Beside a robot's elbow casing a small motor drives a belt that runs into the casing, and this case carries the motor and shuts the belt in. From the casing's flat face, which has a 28 x 70 mm opening and four M5 threads on 22 x 108 round it, the motor's axis lies 40.5 mm out and parallel to the face. The belt's middle runs 4 mm off the middle of the opening's 28 mm, toward the motor. The motor hangs on a plate, 60 mm outward x 94 along, that slides for belt tension, held by four M4 screws on 44 mm outward x 80 along, its face 11 mm to one side of the belt's middle; the pulley, 55 across, enters with it, and the 6 mm belt must be put on and checked from the other side, where a loose flange, also 55 across, then closes the pulley. The motor weighs 1.6 kg, coolant and chips fly about, and 1,200 cases are made a year.

A box with one open side, light and closed to coolant, made 1,200 times a year, pays for a die. It is gravity cast in A356 with 1.5° of draft inside and out, so the metal core draws out through the open face and no sand core is needed.

The room inside is 25 x 70 at the mouth. The end walls are about 12 thick, which gives the M4 threads for motor plate and lid solid metal; the side walls need much less. The box is 82 long and puts the motor's axis near its middle. A flange of 44 x 122, 7 thick, takes the four M5 screws at its ends, outside the box.

Two opposite faces are milled 32 mm apart. One has a 58 mm hole, through which the 55 mm pulley passes with 1.5 mm all round to shift for tension. But a 60 mm plate covers this hole by only 1 mm at each side: slid outward by 1.5 mm, it leaves a gap of 0.5 mm at the edge nearest the casing, and coolant gets in. So the plate's designer is asked to make it 63 mm wide, which still covers 1 mm there. This face is milled to 33 mm from the motor's axis toward the flange, which lets the wider plate slide 1.5 mm inward and stays 0.46 mm clear of the flange. Milled 1 mm less, it would let the plate slide only 0.5 mm before it meets the unmilled root of the box, and a belt 396 mm long wants about 1 mm to be put on. The other has a window of 58 x 64, wide enough to lead the belt over the pulley and to pass the 55 mm flange, and threads for a lid. The wall at the window's outer end is 5.98 thick. Cut 6 mm deep, a casting a few tenths thicker would keep a skin there, and the room's round corners would leave a thin lip, up to 2.4 mm wide, along two edges. The window is cut 9 mm deep, which clears both.

The part in CadQuery (millimetres):

```python
"""Belt case."""

from math import pi, radians, tan
import cadquery as cq

STOCK = 3  # machining allowance on castings
PITCH = {3: 0.5, 4: 0.7, 5: 0.8, 6: 1, 8: 1.25, 10: 1.5, 12: 1.75, 16: 2}
CLEARANCE = {3: 3.4, 4: 4.5, 5: 5.5, 6: 6.6, 8: 9, 10: 11, 12: 13.5, 16: 18}


def oblong(width, height, radius):
    return cq.Sketch().rect(width, height).vertices().fillet(radius).reset()


def tapped(places, size, depth):
    """Tapped blind holes, with their core drillings, at the points of a workplane."""
    core, floor = size - PITCH[size], depth + 2 * PITCH[size]
    tool = (
        cq.Workplane("XZ")
        .polyline([
            (0, 0), (size / 2, 0), (size / 2, -depth), (core / 2, -depth),
            (core / 2, -floor), (0, -floor - core / 2 / tan(radians(70))),
        ])
        .close()
        .revolve(360, (0, 0, 0), (0, 1, 0))
        .val()
    )
    return places.eachpoint(lambda loc: tool.moved(loc), True)


CASING_LEFT = 72
BELT_PITCH = 4.5
ROLL_BELT = {"teeth": 88, "driver": 36, "driven": 40}


def belt_centres(teeth, driver, driven):
    span, step = BELT_PITCH * (teeth - (driver + driven) / 2) / 2, BELT_PITCH * (driven - driver) / (2 * pi)
    return span - step ** 2 / (2 * span)


MOTOR_Z = belt_centres(**ROLL_BELT) - CASING_LEFT
ROLL_MOTOR_SEAT = cq.Plane(origin=(-15, 0, MOTOR_Z), xDir=(0, -1, 0), normal=(-1, 0, 0))
BELT_CASE_LENGTH, BELT_CASE_FLANGE = 82, 7
BELT_LID = cq.Plane(origin=(17, 0, MOTOR_Z + 3), xDir=(0, 1, 0), normal=(1, 0, 0))

outside = (
    cq.Workplane("XY", origin=(0.5, 0, -STOCK))
    .placeSketch(oblong(41, 94, 6))
    .extrude(BELT_CASE_LENGTH + STOCK, taper=1.5)
    .faces(">Z").edges().fillet(4)
)
flange = (
    cq.Workplane("XY", origin=(0, 0, -STOCK))
    .placeSketch(oblong(44, 122, 8))
    .extrude(BELT_CASE_FLANGE + STOCK, taper=3)
)
room = (
    cq.Workplane("XY", origin=(0.5, 0, -STOCK))
    .placeSketch(oblong(25, 70, 7))
    .extrude(BELT_CASE_LENGTH - 3, taper=1.5)
    .faces(">Z").edges().fillet(3)
)
piece = outside.union(flange).cut(room)

# face and screws
piece = piece.cut(cq.Workplane("XY").rect(56, 134).extrude(-STOCK - 1))
piece = piece.cut(
    cq.Workplane("XY").rarray(22, 108, 2, 2).circle(CLEARANCE[5] / 2).extrude(BELT_CASE_FLANGE)
)

# motor face, pulley way and plate screws
# a motor plate 63 wide slides 1.5 either way on this face
piece = piece.cut(cq.Workplane(ROLL_MOTOR_SEAT).center(0, 4.5).rect(100, 75).extrude(7))
piece = piece.cut(cq.Workplane(ROLL_MOTOR_SEAT).circle(58 / 2).extrude(-8))
piece = piece.cut(tapped(cq.Workplane(ROLL_MOTOR_SEAT).rarray(80, 44, 2, 2), 4, 10))

# lid face, window and lid screws
piece = piece.cut(cq.Workplane(BELT_LID).center(0, 2).rect(100, 74).extrude(5))
piece = piece.cut(cq.Workplane(BELT_LID).placeSketch(oblong(64, 58, 9)).extrude(-9))
piece = piece.cut(tapped(cq.Workplane(BELT_LID).rarray(79, 44, 2, 2), 4, 9))

result = piece
```
